Each swinging leg of a rover is clamped to the flange of its pivot pin by four M5 screws from outside. We want a piece under the screw heads that spares the leg's paint. There are four pivots on the one rover we build.

The leg is a painted aluminium plate, 15 mm thick, with a round end 72 mm across. Its screw holes are on a 52 mm circle about the pivot, one pair along the leg and one across it. The M5 threads are in the pin's flange, right behind the leg.

A wheel strike tilts the leg on its pivot with about 200 N·m, which adds up to 2 kN to one screw. Nothing outside the leg limits the height at this spot, but keep within its round end. The piece sees sand, sun and knocks from stones.

Four loose washers would do the job on a small area each. One plate spreads the clamping over more paint and can't turn under a screw.

I cut it by laser from 5 mm 6061-T6. The load presses it flat against the leg and hardly bends it, so a stronger alloy would bring nothing. The plate is tumbled, which breaks the edges that would cut into the paint.

The outline is a cross with arms 18 mm wide and round ends, and 8 mm blends in the corners. It measures 52 + 18 = 70 mm over its arms, so it stays 1 mm inside the leg's round end. An M5 button head is 9.5 mm across and has more than 4 mm of plate on either side.

Four 5.5 mm holes sit on the 52 mm circle. There is an 8 mm hole in the middle.

CAD program (build123d, mm):

```python
"""Cross cap."""

from math import cos, radians, sin
from build123d import *

CLEAR = {3: 3.4, 4: 4.5, 5: 5.5, 6: 6.6}
CAP_CIRCLE, CAP_THICK = 52, 5


def polar(radius, angle):
    return radius * cos(radians(angle)), radius * sin(radians(angle))


def bolt_circle(count, diameter, start=0):
    return [polar(diameter / 2, start + 360 * k / count) for k in range(count)]


def on_top(points, z):
    return [Pos(x, y, z) for x, y in points]


def rod(diameter, start, end, mode=Mode.ADD):
    """A cylinder along Z, at the current locations."""
    add(Solid.make_cylinder(diameter / 2, end - start, Plane.XY.offset(start)), mode=mode)


def holes(places, diameter, depth):
    with Locations(*places):
        rod(diameter, -depth, 0, Mode.SUBTRACT)


def cross_outline(reach, width, blend):
    """Four round-ended arms along X and Y."""
    with BuildSketch() as cross:
        SlotCenterToCenter(2 * reach, width)
        SlotCenterToCenter(2 * reach, width, rotation=90)
        fillet(cross.vertices().sort_by_distance((0, 0, 0))[:4], blend)
    return cross.sketch


with BuildPart() as cap:
    extrude(cross_outline(CAP_CIRCLE / 2, 18, 8), amount=CAP_THICK)
    holes(on_top(bolt_circle(4, CAP_CIRCLE), CAP_THICK), CLEAR[5], CAP_THICK)
    holes([Pos(0, 0, CAP_THICK)], 8, CAP_THICK)

result = cap.part
```
